A robot's foot must pitch from 25 degrees toe down to 50 toe up and roll 25 degrees either way, and this piece is the joint between shin and foot. Taking the pitch axis as datum, an 8 mm pin lies on it between shin ears 20 mm apart, and a second one lies fore and aft 20 mm lower between foot blocks 30 mm apart, each turning in two bushes of 10 mm outside and 7.5 mm length with a 15 mm flange, 1 mm thick; the foot's top is 35 mm down, and a tooth of the shin, its corner 6.5 mm behind and 5.2 mm above the axis, is there to stop the pitch. The load is 3.4 kN when the toe is pressed down at full torque with the foot level, and up to twice that at the corners of travel, the robot lives indoors, and 120 pieces cover a year.

Both pins can pass whole because their axes are 20 mm apart, which leaves 10 mm of metal between the two 10 mm bores. The cross is milled from 7075 bar, each bore in the set-up of its end faces, so the bushes' flanges run square.

It is 17.9 mm wide at the pitch axis and 27.9 mm long at the roll axis: the two gaps less the flanges and 0.05 mm a side. On two bushes 7.5 mm long, 3.4 kN gives 3,400 / (2 × 7.5 × 8) = 28 MPa, and twice that load gives 57.

The stops are part of the shape. A notch takes the shin's tooth, and its flanks meet it half a degree beyond the pitch range; 3 mm of wall remains between notch and bore. Two wings beside the lower bore land flat on the foot at 25.5 degrees of roll, so a stop loads a face and not an edge.

The part in build123d (millimetres):

```python
"""Ankle cross. The pitch axis is x; the roll axis passes under it."""

import math
from build123d import *

OVERRUN = 0.5  # a hard stop lies this many degrees outside its joint's range
ANKLE_DROP = 20
ANKLE_Z = 30
TOE_DOWN, TOE_UP, ANKLE_ROLL = 25, 50, 25  # the foot's travel from level, in degrees; it rolls this far to either side
ANKLE_GAP = 10
PITCH_STOP, CROSS_NOTCH, CROSS_WING = (6.5, 5.2), 8, (10.5, 16, 10)  # the corner of a tooth between the shin's ears, and the floor of its notch; from where to where a wing lands on the foot, and its half length
CROSS_RECESS = (6, 8, 2.5)  # half width, half height, depth
CROSS_R, CROSS_L, BUSH = 11, 15, (10, 7.5, 15, 1)  # bush: outside, length, flange and its thickness
FOOT_T = 11
SOLE_T = 4


def sin(angle):
    return math.sin(math.radians(angle))


def cos(angle):
    return math.cos(math.radians(angle))


def both_sides(half):
    """An outline from its right half, which runs upward."""
    return [*half, *((-p[0], *p[1:]) for p in reversed(half) if p[0])]


def across_x(x):
    """The plane at x, in which a sketch has y and z."""
    return Plane.YZ.offset(x)


def across_y(y):
    """The plane at y, in which a sketch has x and z."""
    return Plane.XZ.offset(-y)


def outline(points):
    """A sketch through corners (u, v), or (u, v, radius) where they are rounded."""
    clockwise = sum(a[0] * b[1] - a[1] * b[0] for a, b in zip(points, [*points[1:], points[0]])) < 0
    with BuildSketch() as sketch:
        Polygon(*[p[:2] for p in (points[::-1] if clockwise else points)], align=None)
        for u, v, radius in (p for p in points if len(p) == 3):
            fillet(sketch.vertices().sort_by_distance((u, v, 0))[0], radius)
    return sketch.sketch


def discs(diameter, spots=((0, 0),)):
    with BuildSketch() as sketch:
        with Locations(*spots):
            Circle(diameter / 2)
    return sketch.sketch


def panel(u0, u1, v0, v1, radius=0):
    return outline([(u, v, radius) if radius else (u, v) for u, v in ((u0, v0), (u1, v0), (u1, v1), (u0, v1))])


def joined(*sketches, less=(), rounds=()):
    """Sketches as one, less others; rounds: (u, v, radius) near the corners that are rounded."""
    with BuildSketch() as sketch:
        add(sketches)
        for cut in less:
            add(cut, mode=Mode.SUBTRACT)
        for u, v, radius in rounds:
            fillet(sketch.vertices().sort_by_distance((u, v, 0))[0], radius)
    return sketch.sketch


def pad(sketch, across, start, end, mode=Mode.ADD):
    """Extrudes a sketch along x, y or z from start to end."""
    extrude(across(start) * sketch, amount=abs(end - start), dir=across(end).origin - across(start).origin, mode=mode)


def pocket(sketch, across, start, end):
    pad(sketch, across, start, end, Mode.SUBTRACT)


def trim(sketch, across, start, end):
    pad(sketch, across, start, end, Mode.INTERSECT)


def spun(profile):
    """A solid of revolution about z, through (diameter, z), or (diameter, z, chamfer), or (diameter, z, -radius)."""
    with BuildPart() as solid:
        with BuildSketch(Plane.XZ) as section:
            Polygon(*[(p[0] / 2, p[1]) for p in profile], align=None)
            for d, z, size in (p for p in profile if len(p) == 3):
                corner = section.vertices().sort_by_distance((d / 2, z, 0))[0]
                chamfer(corner, size) if size > 0 else fillet(corner, -size)
        revolve(axis=Axis.Z)
    return solid.part


def bore(steps, places, chamfered=0):
    """Stepped holes, (diameter, depth) from the mouth down, along -z of each place."""
    profile, top = [(0, 0)], 0
    for d, depth in steps:
        profile += [(d, -top), (d, -depth)]
        top = depth
    if chamfered:
        profile[1:2] = [(steps[0][0] + 2 * chamfered, 0), (steps[0][0], -chamfered)]
    tool = spun([*profile, (0, -top)])
    add([place * tool for place in places], mode=Mode.SUBTRACT)


def on_y(y, spots, side):
    """Places at (x, z) in the plane at y, facing +y or -y."""
    return [facing((x, y, z), side * Y, X) for x, z in spots]


def on_x(x, spots, side):
    return [facing((x, y, z), side * X, Y) for y, z in spots]


def facing(point, normal, x_dir=None):
    return Location(Plane(origin=point, z_dir=normal, x_dir=x_dir))


X = Vector(1, 0, 0)
Y = Vector(0, 1, 0)


def cross_notch():
    """What the shin's tooth sweeps; its flanks are the pitch stops."""
    y, z = PITCH_STOP
    up, down = ([(u * cos(a) - v * sin(a), u * sin(a) + v * cos(a)) for u, v in flank] for a, flank in ((TOE_UP + OVERRUN, [(y, 0), (y, 20)]), (-TOE_DOWN - OVERRUN, [(20, z), (0, z)])))
    return joined(outline([*up, (30, 20), *down]), less=[discs(2 * CROSS_NOTCH)])


def cross_wings():
    """They land flat on the foot, as the roll stops."""
    angle, floor, (inner, outer, _) = ANKLE_ROLL + OVERRUN, ANKLE_Z - SOLE_T - FOOT_T, CROSS_WING
    land = [(x, (x * sin(angle) - floor) / cos(angle) - ANKLE_DROP) for x in (inner, outer)]
    return outline(both_sides([*land, (outer, land[1][1] + 2.5), (ANKLE_GAP - 2, 2 - ANKLE_DROP)]))


half, length = ANKLE_GAP - BUSH[3] - 0.05, CROSS_L - BUSH[3] - 0.05
wide, high, deep = CROSS_RECESS
with BuildPart() as cross:
    pad(joined(discs(2 * CROSS_R), panel(-length, length, -ANKLE_DROP - 12, -9), panel(0, length, -9, 2), rounds=[(-6, -9, 2.2)]), across_x, -half - 1, half + 1)
    trim(joined(discs(2 * half, [(0, -ANKLE_DROP)]), panel(-half, half, -ANKLE_DROP, 20)), across_y, -20, 20)
    pad(cross_wings(), across_y, -CROSS_WING[2], CROSS_WING[2])
    pocket(cross_notch(), across_x, -half, half)
    pocket(panel(-wide, wide, -high, high, 2.2), across_y, -CROSS_R, deep - CROSS_R)
    bore([(BUSH[0], 2 * half)], on_x(half, [(0, 0)], 1))
    bore([(BUSH[0], 2 * length)], on_y(length, [(0, -ANKLE_DROP)], 1))

result = cross.part
```
